On top of a chiller's submerged pump a loose PTFE ring, 19 mm outside, 12.4 mm bore and 1 mm thick, closes the gap round the impeller hub, and this part keeps the ring in its seat. The seat is a recess of 22 mm diameter and 1.25 mm depth in the top of a moulded plastic hood, 67 x 81 mm with 8 mm corners; the hub, 12.2 mm at most, turns through its centre at 2,800 rpm. Four M4 screws at (±26, ±34) mm from that centre clamp the stack from below into hexagonal steel posts, 7 mm across flats, that stand on this part; it lies in water-glycol at -15 to 35 °C, the pump makes at most 0.22 bar, and 2,000 are needed a year.

The ring must stay in its recess yet float sideways to follow the hub. A flat plate over the recess does both: it leaves the 1 mm ring 0.25 mm of play in height and does not grip it.

The centre hole is 15 mm. That keeps about 1.4 mm to the turning hub and covers the ring's edge by 2 mm. The load is tiny: the full 0.22 bar under the ring would give 163 mm² x 0.022 N/mm² = 3.6 N.

The plate also lies between the steel posts and the plastic hood, so the small ends of the posts press on steel and not into the moulding. It therefore takes the hood's whole outline and its four 4.5 mm screw holes. It is laser-cut from 1.5 mm stainless 304, which stands the coolant and needs no tool.

The part in OpenSCAD (millimetres):

```openscad
// Ring retainer.

$fn = 96;

SIDES = [-1, 1];
M4_CLEAR = 4.5;
SHEET = 1.5;
PUMP_BOLTS = [for (a = SIDES, b = SIDES) [a * 26, b * 34]];  // casing, hood, posts, plate and motor stand on the same four axes
PUMP_SIZE = [90, 81];
PUMP_SHIFT = 11.5;
HUB_HOLE = 15;

t = SHEET;

// Rectangle with rounded corners, centred on the origin.
module rounded_rectangle(size, r) {
    offset(r = r)
        square([size[0] - 2 * r, size[1] - 2 * r], center = true);
}

// Round holes in a sketch.
module holes(d, points) {
    for (p = points)
        translate(p)
            circle(d = d);
}

linear_extrude(height = t)
    difference() {
        rounded_rectangle([PUMP_SIZE[0] - 2 * PUMP_SHIFT, PUMP_SIZE[1]], 8);
        holes(M4_CLEAR, PUMP_BOLTS);
        holes(HUB_HOLE, [[0, 0]]);
    }
```
